Eight of these nuts hold the end caps of each air cylinder on four tie rods, so 80,000 are used a year. Each sits at the bottom of a round pocket 10 mm in diameter and 21.5 mm deep in an aluminium cap. The M6 tie rod comes up through a 6.3 mm hole in the pocket's floor and stands 6.5 mm proud of it. Tightening to 5 N m puts about 4.2 kN in each rod, and air pressure adds 0.2 kN at most. The pockets are open to coolant mist.

No spanner fits round a nut in a 10 mm pocket, so the drive goes inside it. I make a plain cylinder, 9.5 mm across and 10 mm long, with a socket for a 6 mm key in the outer 3.5 mm. That leaves 6.5 mm for the M6 thread, exactly what the rod offers, and 1.2 mm of wall at the socket's corners.

Filling the pocket nearly to its wall also spreads the load on the soft floor. Inside its 0.3 mm chamfer the nut bears on 31 mm², so 4,170 / 31 = 134 MPa, which is close to what cast aluminium stands and fixes the torque limit.

At 80,000 a year it is cold formed from C10C with its socket, then pierced, tapped and zinc plated.

CAD program (FreeCAD, mm):

```python
"""Sleeve nut."""

import math

import FreeCAD as App
import Part
from FreeCAD import Vector

EDGE = 0.3  # chamfer on the outer rim at both ends
TIE_THREAD = 6
TIE_NUT_D, TIE_NUT_L, TIE_NUT_KEY, TIE_NUT_SOCKET = 9.5, 10, 6, 3.5

nut = Part.makeCylinder(TIE_NUT_D / 2, TIE_NUT_L)
nut = nut.makeChamfer(EDGE, [e for e in nut.Edges if isinstance(e.Curve, Part.Circle)])
nut = nut.cut(Part.makeCylinder(TIE_THREAD / 2, TIE_NUT_L))

corner_radius = (TIE_NUT_KEY / 2 + 0.05) / math.cos(math.pi / 6)
points = [
    Vector(
        corner_radius * math.cos(math.radians(60 * i)),
        corner_radius * math.sin(math.radians(60 * i)),
        TIE_NUT_L,
    )
    for i in range(6)
]
hexagon = Part.Face(Part.makePolygon(points + [points[0]]))
nut = nut.cut(hexagon.extrude(Vector(0, 0, -TIE_NUT_SOCKET)))

result = nut.removeSplitter()
Part.show(result)
```
